A hardened spine in a drone's foot must trail freely while the foot slides outward, then dig in when the ice drags it outward. This part holds that spine. Datum: its pivot, x outward along the shin, z up, sizes in mm.

- Pivot: a brass bush, 4 across.
- Spine: 2 across, 21 long, bonded in. When it holds, its tip is 28 from the pivot, 49 degrees below x, and it points 35 degrees below x. Side load at the tip: 40 N.
- The foot's pocket is 9.6 wide, with a flat roof 3.15 above the pivot, hollowed round the pivot to a radius of 4.5 across the pocket's whole width. The roof is the only stop, at both ends of a 60 degree inward swing.
- A torsion spring sits round the bush: 6.3 across, about 4.5 long, wire 0.7. One leg lies on the roof, the other on this part.
- A second carrier turns on a pivot 18 further out.
- Cold, wet, open to ice chips. Twelve a year.

The side load decides the stop. 40 N at the tip turns the carrier with about 1.1 N m, so a flat nose reaches 7.8 mm from the pivot along the roof, where the reaction is about 140 N. A nearer stop would be loaded harder. A tail face, which reaches 11 mm from the pivot and is set at 60 degrees to the nose, meets the same roof at the other end of the swing.

The spine sits 12 mm deep in its socket, more than half its length. The 9 mm left outside sees 460 MPa, which hardened steel takes. The socket is 0.2 mm wider than the spine to leave room for epoxy, with 1.5 mm of nylon above and below it near the mouth.

The block is 9 mm wide, so it swings freely in the pocket. On its back it splits into two ears, 4.8 mm apart, with the spring between them. The bore is 4.3 mm, loose enough to turn in the cold. I print it in PA12 from powder; its angled socket and faces then need no machining.

CAD program (CadQuery, mm):

```python
"""Thin carrier. Its nose lies on the foot's roof when it holds."""

import math
import cadquery as cq

LEAD_IN = 0.4
CARRIER_W = 9
CARRIER_HUB = 4.2
CARRIER_BORE = 4.3
THIN_SWING = 60
THIN_SPINE = (2, 21, 12, (28, 49), 35)
SPINE_BOND = 0.1
SPINE_WALL = 1.6
SPINE_WIRE = 0.7
SPINE_COIL_R = 2.8
SPRING_SHUT = 50
SPINE_SEAT, SPRING_ROOM = SPINE_COIL_R + SPINE_WIRE / 2, 4.8  # from a pivot to the foot's roof and to the carrier's back; between the carrier's ears
THIN_NOSE = 7.8
THIN_TAIL = 11
THIN_WAIST, THIN_LOBE = (6.2, -6, 4), [(3.5, -17.8, 10), (-4.5, -13.5, 12)]


def polar(r, angle):
    return r * math.cos(math.radians(angle)), r * math.sin(math.radians(angle))


def turned(point, angle):
    c, s = polar(1, angle)
    return point[0] * c - point[1] * s, point[0] * s + point[1] * c


def outline(points):
    """A polygon from clockwise points; a third number rounds that corner."""
    corners = [p[:2] for p in reversed(points)]
    shape = cq.Sketch().polygon([*corners, corners[0]])
    for x, y, radius in (p for p in points if len(p) > 2):
        shape = shape.reset().vertices(cq.selectors.NearestToPointSelector((x, y, 0))).fillet(radius)
    return shape.reset()


def spine_tip(spine):
    radius, angle = spine[3]
    return polar(radius, -angle)


def spine_place(spine):
    """From the carrier's pivot to the spine's butt, with z toward the point."""
    (x, z), (dx, dz) = spine_tip(spine), polar(spine[1], -spine[4])
    return cq.Location((x - dx, 0, z - dz), (0, 90 + spine[4], 0))


def at_spine(spine, along, across):
    x, _, z = (spine_place(spine) * cq.Location((across, 0, along))).toTuple()[0]
    return x, z


def carrier(points, spine, swing, tail):
    """A block that holds the spine, with two ears on its back; the spring lies between them. At the end of the swing its tail lies flat on the foot's roof."""
    back, corner = swing - SPRING_SHUT, SPINE_SEAT / math.tan(math.radians(SPRING_SHUT / 2))
    profile = (
        outline([*points, *(turned((-x, SPINE_SEAT), swing) for x in (tail, corner)), turned((0, -SPINE_SEAT), back)])
        .circle(CARRIER_HUB)
        .push([turned((0, -(SPINE_SEAT + 1) / 2), back)])
        .rect(2 * CARRIER_HUB, SPINE_SEAT + 1, angle=back)
        .reset()
        .clean()
        .circle(CARRIER_BORE / 2, mode="s")
    )
    spring_room = (
        cq.Workplane("XY")
        .box(2 * CARRIER_HUB, SPRING_ROOM, 3 * CARRIER_HUB, centered=(True, True, False))
        .translate((0, 0, -SPINE_SEAT))
        .rotate((0, 0, 0), (0, 1, 0), -back)
    )
    spine_hole = cq.Workplane(cq.Plane(spine_place(spine))).circle(spine[0] / 2 + SPINE_BOND).extrude(spine[1])
    return (
        cq.Workplane("XZ")
        .placeSketch(profile)
        .extrude(CARRIER_W / 2, both=True)
        .edges("%CIRCLE")
        .filter(lambda e: abs(e.radius() - CARRIER_BORE / 2) < 1e-3)
        .chamfer(LEAD_IN)
        .cut(spring_room)
        .cut(spine_hole)
    )


mouth = [(*at_spine(THIN_SPINE, THIN_SPINE[2], s * (THIN_SPINE[0] / 2 + SPINE_WALL)), 1.2) for s in (-1, 1)]

result = carrier([(0, SPINE_SEAT), (THIN_NOSE, SPINE_SEAT), THIN_WAIST, *mouth, *THIN_LOBE], THIN_SPINE, THIN_SWING, THIN_TAIL)
```
